Design the shaft between the two belt stages that turn the robot's tool. Heights are from the forearm's deck, positive upward.

- Two 6000 bearings (bore 10, width 8, inner ring 15 mm outside) are centred at -17.5 and +0.5. Their outer rings slide in the housing under a light spring, so the inner rings must be fixed on the shaft.
- The lower pulley's bore runs from -36.7 to -21.5, the upper one's from 4.5 to 29.5. Both have a 10 mm bore and a keyway for 3 × 3 × 12 keys, and touch the bearings' inner rings.
- A 15 mm washer with an M4 countersunk screw, 10 long, closes each end and must press on the pulley.

At peak the shaft carries 3.5 N m, reversing at every start and stop. Before belt tension is added, the upper belt pulls sideways with 274 N at +19.5, the lower with 112 N at -27.35. Indoor use, 1,000 a year.

Torque reverses all day, so nothing on this shaft may work loose. I clamp each side as a stack: washer, pulley and inner ring against a central shoulder.

The shoulder is 13 mm across and 10 long, which fills the gap between the bearings and stays inside their 15 mm inner rings. The shaft ends 0.5 mm short of each pulley's outer face, so the washers bear on the pulleys. Each end has an M4 thread, 9 mm deep.

Bending is worst at the upper bearing's centre: 274 × 19 / (π × 10³ / 32) = 53 MPa. Belt tension may double that, which C45 still carries. Each key has 9 mm of straight flank and stands 1.2 mm proud, so it presses on its pulley with 700 / (9 × 1.2) = 65 MPa.

The shaft is turned and its keyways milled, both on one side. Then it is ground: 10.01 mm at the bearings for a press fit, 9.99 mm at the pulleys so that they slide on. Oil protects it.

The part in build123d (millimetres):

```python
"""Countershaft. z = 0 is the level of the deck; a bearing is pressed on from each end, up to the shoulder."""

import functools
import math
from collections import namedtuple
from build123d import *

def tan(angle):
    return math.tan(math.radians(angle))


PITCH = {3: 0.5, 4: 0.7, 5: 0.8}
LEAD_IN = 0.5
THREAD_L = {"cap": 6.2, "boss": 8.5, "shoulder ring": 9.2, "elbow ring": 8, "motor": 10.2, "seat": 10, "floor": 7, "buffer": 11, "deck": 11.5, "nut cover": 7, "pillar": 14, "shaft": 10, "countershaft": 9, "hub": 6, "nose": 8}
DECK_Z = 246
Tooth = namedtuple("Tooth", "pitch back land half depth groove_r tip_round")  # the belt's tooth as (half width, depth), then the pulley's groove
HTD_3M = Tooth(3, 0.8, 0.38, ((0.33, 1.13), (0.67, 0.88), (0.85, 0.49), (0.9, 0.12), (1.11, 0)), 1.3, 0.95, 0.3)
HTD_5M = Tooth(5, 1.17, 0.57, ((0.57, 1.95), (1.15, 1.52), (1.46, 0.85), (1.55, 0.2), (1.91, 0)), 2.2, 1.6, 0.48)
Belt = namedtuple("Belt", "tooth teeth width large small heading z")
SPLINE_BELT = Belt(HTD_5M, 64, 15, 44, 16, 180, 265.5)
ROLL_BELT = Belt(HTD_3M, 110, 15, 72, 18, 199.5, 218.65)
Stock = namedtuple("Stock", "tooth teeth face flange_d flange_t hub_d hub_l bore keyed dish", defaults=[0])
COUNTER_WHEEL = Stock(HTD_3M, ROLL_BELT.large, 16.3, 73, 1.2, 15, 2.5, 10, True, 6)
COUNTER_PINION = Stock(HTD_5M, SPLINE_BELT.small, 17, 28, 1.5, 15, 5, 10, True)


def flange_z(belt, pulley, side):
    """The outer face of the upper (1) or lower (-1) flange."""
    return belt.z + side * (pulley.face / 2 + pulley.flange_t)


def hub_end_z(belt, pulley, side=1):
    return flange_z(belt, pulley, side) + side * (pulley.hub_l - pulley.dish)


BEARING_BORE = 10
BEARING_W = 8
COUNTER_SHOULDER_D = 13
JOURNAL_D = BEARING_BORE + 0.01
PULLEY_SEAT_D = BEARING_BORE - 0.01
BEARING_Z = [hub_end_z(ROLL_BELT, COUNTER_WHEEL) - DECK_Z, hub_end_z(SPLINE_BELT, COUNTER_PINION, -1) - DECK_Z - BEARING_W]  # each against a pulley's hub
STACK_Z = (flange_z(ROLL_BELT, COUNTER_WHEEL, -1) - DECK_Z, flange_z(SPLINE_BELT, COUNTER_PINION, 1) - DECK_Z)
END_GAP = 0.5
SMALL_KEY_W, SMALL_KEY_L, SMALL_KEY_SUNK, SMALL_KEY_Z = 3, 12, 1.8, (-28.5, 16)  # DIN 6885 A
FLIP = Rot(180, 0, 0)


def half_section(*points):
    """A polygon of (radius, z), to be revolved about z."""
    with BuildSketch(Plane.XZ) as section:
        Polygon(*points, align=None)
    return section.sketch


def drilled_depth(m, depth):
    return depth + 1.6 * PITCH[m]


@functools.cache
def tapped_hole(m, depth):
    """A blind thread below z = 0, with the tap drill's run-on and point."""
    core, end = (m - PITCH[m]) / 2, -drilled_depth(m, depth)
    with BuildPart() as hole:
        revolve(half_section((0, 0), (m / 2, 0), (m / 2, -depth), (core, -depth), (core, end), (0, end - core / tan(70))), Axis.Z)
    return hole.part


def key_seats():
    """On the countershaft, with z pointing out of each keyway's floor."""
    return [Pos(BEARING_BORE / 2 - SMALL_KEY_SUNK, 0, z) * Rot(0, 90, 0) for z in SMALL_KEY_Z]


r, journal, shoulder, c = PULLEY_SEAT_D / 2, JOURNAL_D / 2, COUNTER_SHOULDER_D / 2, LEAD_IN
low, high, (z0, z2) = STACK_Z[0] + END_GAP, STACK_Z[1] - END_GAP, BEARING_Z
z1, z3 = z0 + BEARING_W, z2 + BEARING_W
with BuildPart() as shaft:
    revolve(half_section((0, low), (r - c, low), (r, low + c), (r, z0), (journal, z0), (journal, z1), (shoulder, z1),
                         (shoulder, z2), (journal, z2), (journal, z3), (r, z3), (r, high - c), (r - c, high), (0, high)), Axis.Z)
    with BuildSketch(*[Plane(seat) for seat in key_seats()]):
        SlotOverall(SMALL_KEY_L, SMALL_KEY_W - 0.02)
    extrude(amount=SMALL_KEY_W, mode=Mode.SUBTRACT)
    with Locations(Pos(0, 0, low) * FLIP, Pos(0, 0, high)):
        add(tapped_hole(4, THREAD_L["countershaft"]), mode=Mode.SUBTRACT)

result = shaft.part
```
